This part closes the underside of a benchtop robot and carries its electronics, about 1.2 kg. For service the robot is laid on its side and this part comes off, while the feet stay on.

Origin: machine's middle, front end of the side frames; mm.
- The frames leave a rebate 372 wide, 468 long and 2 deep. Their sills begin 160 from the middle and have M4 threads at x ±166, y 14, 160, 308, 454.
- Rubber feet, 20 in diameter, stay on the frames at x ±175.5, y 48 and 420.
- The bench is 10 below.
- Controller board: x -152 and -36, y 281, 361, 461. Driver board: x -152, -36, 14, y 130 and 210. Both M3, with their undersides 20 above the bench.
- Power supply, M3 from below: (89.5, 147.5), (89.5, 225.5). Mains filter: (130, 308), (130, 362).
- Two M4 earth points, at (150, 395) and (98, 322).
- A fan at the rear draws air through about 1,000 mm² of grille; fresh air enters here, at the front.
- 600 a year.

The rebate is 2 mm deep, so a flat 2 mm sheet sits flush. Steel is stiff enough without folds: with its own 2.6 kg and the electronics, about 37 N over 320 mm between sills, it sags 5 × 37 × 320³ / (384 × 210,000 × 311) = 0.24 mm. Zinc plating keeps it conductive for earthing.

The blank is laser-cut to 370 x 467 mm, which leaves 1 mm at each side and 0.5 mm at each end. Eight 5 mm holes let the M4 screws find their threads. Four notches, 22 mm wide, pass round the feet with 1 mm to spare, so the feet stay on when the tray is removed.

The boards' holes are 4.2 mm for clinched standoffs. Filter and earth points get holes for clinched studs, and the supply 3.4 mm clearance holes.

Near the front, 24 slots of 40 x 4 mm give some 3,760 mm², over three times the fan's grille. Air then crosses the boards on its way to the rear.

CAD program (build123d, mm):

```python
"""Tray."""

from build123d import *

CLEAR = {3: 3.4, 4: 4.5, 5: 5.5, 6: 6.6}
CLINCH_HOLE = 4.2  # for self-clinching M3 nuts and standoffs
STEEL_SHEET = 2
BASE_LENGTH = 468
FOOT_DIAMETER = 20
FOOT_X = 175.5
REBATE_HALF = 186
SILL_SCREW_X, TRAY_SCREW_Y, FOOT_Y = 166, (14, 160, 308, 454), (48, 420)
TRAY_VENTS, TRAY_VENT_Y, TRAY_VENT_PITCH = 24, 55, 10
CONTROLLER_AT = (-94, 371)
CONTROLLER_HOLES = [(x, y) for x in (-58, 58) for y in (-90, -10, 90)]
DRIVER_AT = (-94, 170)
DRIVER_HOLES = [(x, y) for x in (-58, 58, 108) for y in (-40, 40)]
SUPPLY_AT = (106, 170)
SUPPLY_HOLES = [(-16.5, -22.5), (-16.5, 55.5)]
FILTER_AT, FILTER_HOLES = (130, 335), [(0, -27), (0, 27)]
EARTH_STUDS = [(150, 395), (98, 322)]


def both(size):
    return (-size, size)


def patch(xs, ys, radius=0, mode=Mode.ADD):
    with Locations((sum(xs) / 2, sum(ys) / 2)):
        if radius:
            RectangleRounded(abs(xs[1] - xs[0]), abs(ys[1] - ys[0]), radius, mode=mode)
        else:
            Rectangle(abs(xs[1] - xs[0]), abs(ys[1] - ys[0]), mode=mode)


with BuildPart() as tray:
    with BuildSketch():
        patch(both(REBATE_HALF - 1), (0.5, BASE_LENGTH - 0.5), 2)
        with Locations(*[(x, y) for x in both(SILL_SCREW_X) for y in TRAY_SCREW_Y]):
            Circle(2.5, mode=Mode.SUBTRACT)
        with Locations(*[(x, y) for x in both(REBATE_HALF) for y in FOOT_Y]):  # the feet stay on the frames
            SlotCenterToCenter(2 * (REBATE_HALF - FOOT_X), FOOT_DIAMETER + 2, mode=Mode.SUBTRACT)
        for middle, points, d in ((CONTROLLER_AT, CONTROLLER_HOLES, CLINCH_HOLE), (DRIVER_AT, DRIVER_HOLES, CLINCH_HOLE), (SUPPLY_AT, SUPPLY_HOLES, CLEAR[3]),
                                  (FILTER_AT, FILTER_HOLES, 3), ((0, 0), EARTH_STUDS, 4)):
            with Locations(middle), Locations(*points):
                Circle(d / 2, mode=Mode.SUBTRACT)
        with Locations((0, TRAY_VENT_Y)), GridLocations(TRAY_VENT_PITCH, 1, TRAY_VENTS, 1):
            SlotOverall(40, 4, rotation=90, mode=Mode.SUBTRACT)
    extrude(amount=STEEL_SHEET)

result = tray.part
```
